Two of these close the hollow arms of a roof camera against IP56 jets, 800 a year, and either must fit either arm. From the tilt axis, y up and z outwards, in mm: the arm's sealing face lies at z 21.6, edge radius 33, with straight legs down to a collar of radius 39.4 at y −40.6; inside it stand a lip of radius 28.2 up to z 23.9, a hook 8 wide reaching radius 29.6 between z 22.9 and 23.9 at the top, and feet up to z 26.3. A Ø7 spigot at y −35.3 ends at z 31.4 with an M2 thread and an O-ring round its mouth; its last 1.2 tapers to Ø5.6, to lead the cover down onto the collar's seal. It must hold the cover down against 100 N from the collar's seal; the cover is hung on the hook and swung in by 1.5°, over a board 25 wide whose screw heads reach z 36.4 at (±7.2, −21).

The cover has to be thin over the board yet stiff at the foot, where the seal pushes. I mill it from 6061-T6 plate: the dome first, then the hollow with the piece lying in a nest.

The outside is part of a sphere of 39.4 mm radius, running into straight legs, flush with collar and arm. The crown is 1.4 mm thick and clears the screw heads. A groove 1.2 mm deep frames the middle, and the hollow slopes inwards behind it to keep about 1 mm of wall.

At the top, a slot 1.3 mm wide catches the hook, so only one screw is needed. At the foot the metal stays solid from z 29.6 outwards. A 7.1 mm socket there fits over the spigot, which carries the 100 N, so the M2 screw only draws the cover in. Its head is sunk in a 4.5 mm counterbore.

CAD program (CadQuery, mm):

```python
"""Arm cover."""

import math
import cadquery as cq

TILT_Z = 100.6
CLEAR = {2: 2.4, 2.5: 2.9, 3: 3.4, 4: 4.5, 6: 6.6}  # ISO 273, medium
COUNTERBORE = {2: 4.5, 2.5: 5}
FIT = 0.1  # play of the socket on the spigot
YOKE_R = 39.4
COLLAR_TOP = 60
ARM_IN, ARM_SEAM = 17.3, 21.6
ARM_FOOT = COLLAR_TOP - TILT_Z
COVER_SCREW_Y, COVER_SCREW_SEAT = -35.3, 37.2
COVER_POST_W = 7
COVER_POST_TOP = 31.4
GROOVE_TURNS, GROOVE_DEEP, GROOVE_FILLET = (34.5, 46.5), 1.2, 1.6  # degrees from the tilt axis
COVER_RIM_R, COVER_RIM_TOP, COVER_KNEE, COVER_CROWN = 28.5, 24.6, (17, 33.2), 38
COVER_RIB_R, COVER_RIB_Y, COVER_RIB_Z, COVER_FILLET = 35.2, -32.5, 29.6, 3
HOOK_GROOVE, HOOK_SWEEP = (20, 29.9, 22.85, 1.3), 12  # diameter, reach, from, width


def polar(radius, degrees):
    return radius * math.cos(math.radians(degrees)), radius * math.sin(math.radians(degrees))


def rim_at(z):
    """Radius of the dome, z along the tilt axis from the middle."""
    return math.sqrt(YOKE_R**2 - z**2)


def arched(section, low):
    """A half section in XZ, swung over the tilt axis and run down both legs to y = low."""
    arch = cq.Workplane("XZ").placeSketch(section).revolve(180, (0, 0, 0), (0, 1, 0))
    leg = cq.Workplane("XZ").placeSketch(section).extrude(-low)
    return arch.union(leg.union(leg.mirror("YZ")))


def cover_section():
    """The cover's outside: a slice of the dome, with the groove round its raised panel."""
    low, high = (90 - turn for turn in reversed(GROOVE_TURNS))
    floor, run = YOKE_R - GROOVE_DEEP, 0.75
    steps = [polar(YOKE_R, low - run), polar(floor, low + run), polar(floor, high - run), polar(YOKE_R, high + run)]
    outline = (
        cq.Workplane("XY")
        .moveTo(rim_at(ARM_SEAM), ARM_SEAM)
        .radiusArc(steps[0], -YOKE_R)
        .lineTo(*steps[1])
        .radiusArc(steps[2], -floor)
        .lineTo(*steps[3])
        .radiusArc((0, YOKE_R), -YOKE_R)
        .lineTo(0, ARM_SEAM)
        .close()
    )
    return cq.Sketch().face(outline.val()).vertices("not (<X or <Y)").fillet(GROOVE_FILLET).reset()


def cover_room():
    half, drop = COVER_KNEE[0], COVER_CROWN - COVER_KNEE[1]
    crown_r = (half**2 + drop**2) / (2 * drop)  # level at the tilt axis
    outline = (
        cq.Workplane("XY")
        .moveTo(0, ARM_IN)
        .lineTo(COVER_RIM_R, ARM_IN)
        .lineTo(COVER_RIM_R, COVER_RIM_TOP)
        .lineTo(*COVER_KNEE)
        .radiusArc((0, COVER_CROWN), -crown_r)
        .close()
    )
    return (
        cq.Sketch()
        .face(outline.val())
        .vertices(cq.selectors.NearestToPointSelector((*COVER_KNEE, 0)))
        .fillet(4 * COVER_FILLET)
        .reset()
        .vertices(cq.selectors.NearestToPointSelector((COVER_RIM_R, COVER_RIM_TOP, 0)))
        .fillet(COVER_FILLET + FIT)
        .reset()
    )


def cover_foot_room():
    return (
        cq.Sketch()
        .circle(COVER_RIB_R)
        .push([(0, (ARM_IN + COVER_RIB_Z) / 2)])
        .rect(2 * COVER_RIM_R, COVER_RIB_Z - ARM_IN, mode="i")
        .reset()
    )


COVER_SOCKET_D = COVER_POST_W + FIT

d, reach, low, width = HOOK_GROOVE
room = arched(cover_room(), COVER_RIB_Y).faces("<Y").edges("not <Z").fillet(COVER_FILLET)
foot_room = cq.Workplane("XZ").placeSketch(cover_foot_room()).extrude(-ARM_FOOT)

# catches the arm's hook
hook_groove = (
    cq.Workplane("XY", origin=(0, 0, low))
    .moveTo(*polar(reach, 90 - HOOK_SWEEP))
    .radiusArc(polar(reach, 90 + HOOK_SWEEP), -reach)
    .tangentArcPoint(polar(reach - d, 90 + HOOK_SWEEP), relative=False)
    .radiusArc(polar(reach - d, 90 - HOOK_SWEEP), reach - d)
    .tangentArcPoint(polar(reach, 90 - HOOK_SWEEP), relative=False)
    .close()
    .extrude(width)
)

# takes the post's spigot
socket = (
    cq.Workplane("XY", origin=(0, COVER_SCREW_Y, COVER_RIB_Z))
    .circle(COVER_SOCKET_D / 2)
    .extrude(COVER_POST_TOP - COVER_RIB_Z)
)

cover = (
    arched(cover_section(), ARM_FOOT)
    .cut(room)
    .cut(foot_room)
    .cut(hook_groove)
    .cut(socket)
    .copyWorkplane(cq.Workplane("XY", origin=(0, 0, YOKE_R)))
    .pushPoints([(0, COVER_SCREW_Y)])
    .cboreHole(CLEAR[2], COUNTERBORE[2], YOKE_R - COVER_SCREW_SEAT)
)

result = cover
```
